A palletizing robot's column turns on a gearbox inside its base. This part is the wall that carries the gearbox's deck above the floor plate. Heights count from the plate's top, angles from the cable connector, counterclockwise seen from above.

- The 25 mm deck lies inside, from 160 to 185 mm. A 6 mm closing ring ends at 320 mm.
- End buffers inside reach a radius of 341 mm. Forklift tines pass outside at 367 mm.
- The connector's pad, 170 mm wide and 70 mm high, sits in the wall at 0°, centred at 110 mm.
- At 69° a motor 130 mm square, 160 mm wide over its sockets, must come out. Its axis is 77 mm up. The end stop above the deck must be reachable there too.
- One removable cover closes this access.
- Tilt: 4,500 N·m at rest, 5,900 N·m in motion, from any side, 10 million times. Torque: 2,700 N·m, and about 9,500 N·m at the end stop.
- 120 a year, indoors, in dust.

Buffers and forks leave a ring between radii of 341 and 367 mm. A shell of 720 mm outside with a 10 mm wall fits, with 9 mm inside and 7 mm outside. It is laser cut from S235, rolled and seam welded, and 314 mm high, so that the closing ring ends at 320 mm.

As a plain ring it would bear only 1.5 MPa from 5,900 N·m, and 1.2 MPa of shear from 9,500 N·m. The openings decide the strength. One tall opening would cut the wall where the deck is welded, so there are two, both 240 mm wide: 146 mm high for the motor and 116 mm for the stop. The 32 mm band between them backs the deck. Their corners have a 40 mm radius, since the tilting load flows round them. Only 52 of the shell's 314 mm are left beside them, which would kink in the rolls: the cut-outs stay in on tabs, clear of the corners, until the shell is rolled and welded, and the stubs are then ground flush.

The connector's window is 175 × 71 mm: at 70 mm, the 70 mm high pad would have no play in it. Four M6 threads, 13 mm outside the access windows' side edges, hold the cover; they are tapped after welding, when the shell has its final shape.

CAD program (build123d, mm):

```python
"""Drum. Its foot stands on z = 0, the plate's top, and the connector's window is on +y, at 90 degrees.
The heights among the constants count from the floor, 320 mm below the foot."""

import math
from build123d import *

BASE_TURN = -35  # floor plate and stand against the column
STAND_TOP = 300
PLATE_T = 20
DRUM_D, DRUM_WALL, DRUM_TOP = 720, 10, 640
DRUM_FOOT = STAND_TOP + PLATE_T
DRUM_RIM_T = 6
DRUM_HEIGHT = DRUM_TOP - DRUM_RIM_T - DRUM_FOOT
SOCKET_Z = 430
SOCKET_PAD = (70, 170, 20)
SOCKET_WINDOW = 175
SOCKET_PLAY = 1  # of the connector's pad in its window's height
HATCH_T = 3
HATCH_Z = 477
HATCH_SCREWS = (270, 230)
HATCH_OPENING, HATCH_WINDOWS = 240, [(403, 146), (566, 116)]  # middle and height: the turn motor comes out of one, the other leads to the stop
HATCH_CORNER = 40  # radius of the windows' corners, round which the drum's load goes
FLANGE_SCREWS = 16
DOG_TURN = -2.5 * 360 / FLANGE_SCREWS
STOP_TURN = DOG_TURN + 180  # stop and hatch against the column
HANGING = (Align.CENTER, Align.CENTER, Align.MAX)
RIGHT = Rot(0, 90, 0)
SIDES = (-1, 1)


def corners_of(w, h):
    return [(x * w / 2, y * h / 2) for x in SIDES for y in SIDES]


def holes(places, d, depth):
    with Locations(*places):
        Cylinder(d / 2, depth, align=HANGING, mode=Mode.SUBTRACT)


def annulus(d, bore):
    with BuildSketch() as section:
        Circle(d / 2)
        Circle(bore / 2, mode=Mode.SUBTRACT)
    return section.sketch


HATCH_TURN = STOP_TURN - BASE_TURN
DRUM_WINDOWS = [(90, SOCKET_Z - DRUM_FOOT, SOCKET_WINDOW, SOCKET_PAD[0] + SOCKET_PLAY, 0)] + [(HATCH_TURN, z - DRUM_FOOT, HATCH_OPENING, h, HATCH_CORNER) for z, h in HATCH_WINDOWS]  # angle, height, size, corner radius
HATCH_DEGREES = math.degrees(2 / (DRUM_D + HATCH_T))  # to each mm of the cover's width


def hatch_screws(radius):
    return [Rot(0, 0, x * HATCH_DEGREES) * Pos(radius, 0, z) * RIGHT for x, z in corners_of(*HATCH_SCREWS)]


HATCH_HOLES = [Rot(0, 0, HATCH_TURN) * Pos(0, 0, HATCH_Z - DRUM_FOOT) * place for place in hatch_screws(DRUM_D / 2)]

with BuildPart() as drum:
    extrude(annulus(DRUM_D, DRUM_D - 2 * DRUM_WALL), DRUM_HEIGHT)
    for angle, z, w, h, corner in DRUM_WINDOWS:
        arc = math.degrees(2 * w / (DRUM_D - DRUM_WALL))
        with BuildSketch(Plane.XZ.rotated((0, 0, angle - arc / 2))):
            with Locations((DRUM_D / 2, z)):
                Rectangle(4 * DRUM_WALL, h)
        revolve(axis=Axis.Z, revolution_arc=arc, mode=Mode.SUBTRACT)
        if corner:
            fillet(drum.edges(Select.LAST).filter_by(lambda edge: abs(edge.length - DRUM_WALL) < 0.01), corner)
    holes(HATCH_HOLES, 6, 2 * DRUM_WALL)

result = drum.part
```
